Three spring contacts in a C13 connector must stay free to move while soft PVC is moulded around them at about 20 MPa. Design the block that holds them; a separate cap closes it from below.

Origin: centre of the connector's face, y rearward, earth up. Pin axes: x ±7, z −2 and x 0, z +2. Pins enter through 2.5 × 5 mm slots. About its axis each contact spans z −2.3 to +3.2 and y 5.7 to 20.7. It is 3 mm wide, but its leaves, ahead of y 8.5 and lower than −0.9, need 4 mm. It must float 0.25 mm sideways. Its top strip starts at y 8.5 and must be held there against 17 N forward.

The cap meets the block at z −5.3. Its plugs are 3.73 mm wide to y 24.5, and 4.73 mm from y 5 to 10. Cores of 2.1 mm leave rearward, 2.5 mm above each axis.

Stay 0.5 mm inside a 23 × 15.8 mm outline with 5 mm top bevels, and ahead of y 26. Quantity: 1,000,000 a year.

Melt pressure calls for a stiff material, so I mould the block in PBT-GF30 V0. The three pockets open downward, which lets contacts already crimped to their cores be laid in from the side.

Each pocket is 3.7 mm wide, which gives the 3 mm contact its float and grips the cap's plug by 0.03 mm. Up to y 10 it widens to 4.7 mm, low down, where the leaves spread. Above the contact the roof steps down just ahead of y 8.5, and the top strip bears there when a pin is pulled out.

The block is 21 mm wide, with a 7 mm tower for earth that stays clear of the bevels. That leaves side walls of 1.65 mm, and 1.15 mm beside the leaves. I estimate 80 MPa of tension there during the shot, and 125 MPa at a corner, so this needs a trial.

Half-round seats, 2 mm across, squeeze the cores over about the last 2 mm. The rear face leans by 3° so that steel can shut on it. One side core makes the slots.

The part in FreeCAD (millimetres):

```python
"""Contact housing."""

from math import radians, tan

import FreeCAD as App
import Part
from FreeCAD import Vector

CORE_DRAFT = 0.5
SHUT_OFF = 3
PIN_PITCH = 14
EARTH_OFFSET = 4
POLES = [(-PIN_PITCH / 2, -EARTH_OFFSET / 2), (0, EARTH_OFFSET / 2), (PIN_PITCH / 2, -EARTH_OFFSET / 2)]
SLOT_W = 2.5
SLOT_H = 5
BARREL_L = 3.2
STRIP_T = 0.4
SPINE_Z = 2.8
CHANNEL_Y = 8.5
CHANNEL_END = 15.8
NECK_L = 1.7
CONTACT_BARREL_Y = CHANNEL_END + NECK_L
FACE_T, HOUSING_W, HOUSING_END, ROOF_T, TOWER_W, HOUSING_R = 1.5, 21, 24.5, 1.3, 7, 1.5
POCKET_Y, POCKET_W, POCKET_R, END_PLAY, PLAY = 5, 3.7, 0.7, 0.2, 0.1  # a contact floats by 0.25 to each side
BAY_W, BAY_END, BAY_TOP, BAY_R = 4.7, 10, -0.5, 0.4  # room for the leaves to spread
PLUG_H = 0.8
LEAD_IN = 0.2
SEAL_L, SEAL_D = 2.5, 2  # housing and cap squeeze each core's insulation, which shuts the melt out
CORE_Z, POCKET_TOP, SEAL_Y = SLOT_H / 2, SPINE_Z + STRIP_T + PLAY, HOUSING_END - SEAL_L
RIM_Z = -EARTH_OFFSET / 2 - SLOT_H / 2 - PLUG_H


def upright(x, width, front, back, top, r=0, taper=CORE_DRAFT):
    """A drafted block that stands on the plane where the cap meets the housing; r rounds its top edges along y."""
    inset = (top - RIM_Z) * tan(radians(taper))
    left, right = x - width / 2, x + width / 2
    # a wedge narrows along its own y, which is then turned up to z
    block = Part.makeWedge(
        left, RIM_Z, -back, -back + inset, left + inset,
        right, top, -front, -front - inset, right - inset,
    )
    block.rotate(Vector(0, 0, 0), Vector(1, 0, 0), 90)
    if r:
        edges = [e for e in block.Edges if e.BoundBox.ZMin > top - 0.01 and e.BoundBox.XLength < 0.01]
        block = block.makeFillet(r, edges)
    return block


def housing_form():
    """A block for line and neutral, with a tower for earth."""
    block, tower = (
        upright(0, width, FACE_T, HOUSING_END, z + POCKET_TOP + ROOF_T, HOUSING_R)
        for width, z in ((HOUSING_W, -EARTH_OFFSET / 2), (TOWER_W, EARTH_OFFSET / 2))
    )
    behind = Part.makeBox(
        2 * HOUSING_W, HOUSING_W, 2 * HOUSING_W, Vector(-HOUSING_W, HOUSING_END, RIM_Z - HOUSING_W)
    )
    # the rear face leans, so that steel can shut on it
    behind.rotate(Vector(0, HOUSING_END, RIM_Z), Vector(1, 0, 0), SHUT_OFF)
    return block.fuse(tower).cut(behind)


def seals():
    """The round seats of the three cores, half in the housing and half in the cap."""
    front = CONTACT_BARREL_Y + BARREL_L
    return [
        Part.makeCylinder(SEAL_D / 2, HOUSING_END - front, Vector(x, front, z + CORE_Z), Vector(0, 1, 0))
        for x, z in POLES
    ]


def pockets():
    """Open below, for the crimped contacts: a lane, a bay for the leaves, and a vault whose front step stops the spine."""
    rooms = seals()
    for x, z in POLES:
        for width, back, top, r in ((POCKET_W, HOUSING_END, CORE_Z, 0), (BAY_W, BAY_END, BAY_TOP, BAY_R)):
            rooms.append(upright(x, width, POCKET_Y, back, z + top, r))
            rooms.append(
                upright(x, width + 2 * LEAD_IN, POCKET_Y - LEAD_IN, back + LEAD_IN, RIM_Z + 2 * LEAD_IN, taper=45)
            )
        rooms.append(
            upright(x, POCKET_W, CHANNEL_Y - END_PLAY - PLAY, SEAL_Y, z + POCKET_TOP, POCKET_R)
        )
    return rooms[0].multiFuse(rooms[1:])


def pin_slots(front):
    slots = [
        Part.makeBox(SLOT_W, POCKET_Y + END_PLAY - front, SLOT_H, Vector(x - SLOT_W / 2, front, z - SLOT_H / 2))
        for x, z in POLES
    ]
    return Part.makeCompound(slots)


def make_contact_housing():
    return housing_form().cut(pockets()).cut(pin_slots(FACE_T)).removeSplitter()


result = make_contact_housing()
Part.show(result)
```
